Six reflectors of a disinfection lamp tower must turn together. Each has an acetal gear, and this part links all six. Heights are from the shoulder that it rests on.
- Six gears of 60 teeth, module 1.5, 20°, profile shift −0.15, spaced 60° apart on a radius of 126 mm. Their teeth lie from −1 to 11 mm, and they are pushed on from below after this part is in place.
- Fixed aluminium journal, 49.85 mm in diameter; the shoulder is 62 mm across.
- A plate closes the space at 20 mm. The heads of six M8 screws, 13 mm across, hang from it down to 12 mm, on a radius of 62 mm.
- Torque through it: 3.9 N m from the motor, at about 3 rpm.
- No lubrication in service; up to 30 K of warming.
- 200 a year.

A centre distance of 126 mm with 60-tooth gears of module 1.5 leaves 108 teeth. That divides by six, 18 teeth from one gear to the next, so the part needs no timing mark.

Acetal runs dry on the aluminium journal and against its own kind at this speed. The tooth force is 3.9 N m / 81 mm = 48 N, some 7 MPa at the root of a 10 mm face. Acetal grows more than the aluminium plates: over 126 mm and 30 K it takes up 0.33 mm. A profile shift of −0.15 here as well gives each mesh 0.45 mm of room.

The blank is turned, then hobbed on its 50 mm bore so that teeth and bore run true. The teeth lie 1 mm inside the mating faces, and their lower ends are chamfered by 1 mm to lead the gears in. A 62 mm boss lengthens the bore to 19.5 mm, of which 18.5 mm bear between the chamfers, and leaves 0.5 mm of end play.

The bore has a 0.5 mm chamfer at both ends. The journal enters at the lower one. There a sharp edge, with 0.075 mm of room all round, would ride on the small radius that turning leaves at the shoulder.

The part in CadQuery (millimetres):

```python
"""Idler. Has 18 teeth from one hub gear to the next, and so needs no timing mark."""

import math
import cadquery as cq

EDGE = 0.5  # lead-in chamfers and broken edges
MODULE = 1.5
IDLER_TEETH = 108
BACKLASH = 0.2
ACETAL_SHIFT = -0.15  # 0.45 of room in each mesh; 30 K of warmth take 0.33
TOOTH_LEAD = 1  # chamfer on the tooth ends that meet as a gear goes on
IDLER_W = 10
IDLER_H = 19.5
IDLER_BORE = 50
IDLER_BOSS_D = 62


def polar(r, angle):
    return (r * math.cos(math.radians(angle)), r * math.sin(math.radians(angle)))


def teeth_outline(teeth, shift=0):
    """Involute teeth of 20 degrees, one centred on +x."""
    pitch, pressure = MODULE * teeth / 2, math.radians(20)
    base, tip, root = pitch * math.cos(pressure), pitch + (1 + shift) * MODULE, pitch - (1.25 - shift) * MODULE
    thickness = (math.pi * MODULE - BACKLASH) / 2 + 2 * shift * MODULE * math.tan(pressure)
    involute = lambda a: math.tan(a) - a
    half = lambda r: math.degrees(thickness / 2 / pitch + involute(pressure) - involute(math.acos(min(base / r, 1))))
    step = 360 / teeth
    outline = cq.Workplane("XY").moveTo(*polar(root, -half(root)))
    for k in range(teeth):
        mid = 360 * k / teeth
        outline = (
            outline
            .threePointArc(polar(pitch, mid - half(pitch)), polar(tip, mid - half(tip)))
            .threePointArc(polar(tip, mid), polar(tip, mid + half(tip)))
            .threePointArc(polar(pitch, mid + half(pitch)), polar(root, mid + half(root)))
            .threePointArc(polar(root, mid + step / 2), polar(root, mid + step - half(root)))
        )
    return outline.close()


def tooth_lead(teeth, z, way):
    """What is turned off the tooth ends at the height z, on the upper (1) or lower (-1) face."""
    tip = MODULE * (teeth / 2 + 1 + ACETAL_SHIFT)
    return (
        cq.Workplane("XZ")
        .polyline([(tip - TOOTH_LEAD - 1, z + way), (tip + 1, z + way), (tip + 1, z - way * (TOOTH_LEAD + 1))])
        .close()
        .revolve(360, (0, 0, 0), (0, 1, 0))
    )


gear = (
    teeth_outline(IDLER_TEETH, ACETAL_SHIFT)
    .extrude(IDLER_W)
    .cut(tooth_lead(IDLER_TEETH, 0, -1))
    .union(cq.Workplane("XY").circle(IDLER_BOSS_D / 2).extrude(IDLER_H))
    .cut(cq.Workplane("XY").circle(IDLER_BORE / 2).extrude(IDLER_H))
)

# The journal enters at the lower mouth, whose chamfer clears the radius at the shoulder
gear = (
    gear.edges("%CIRCLE")
    .filter(lambda e: abs(e.radius() - IDLER_BORE / 2) < 1e-6)
    .chamfer(EDGE)
)

result = gear
```
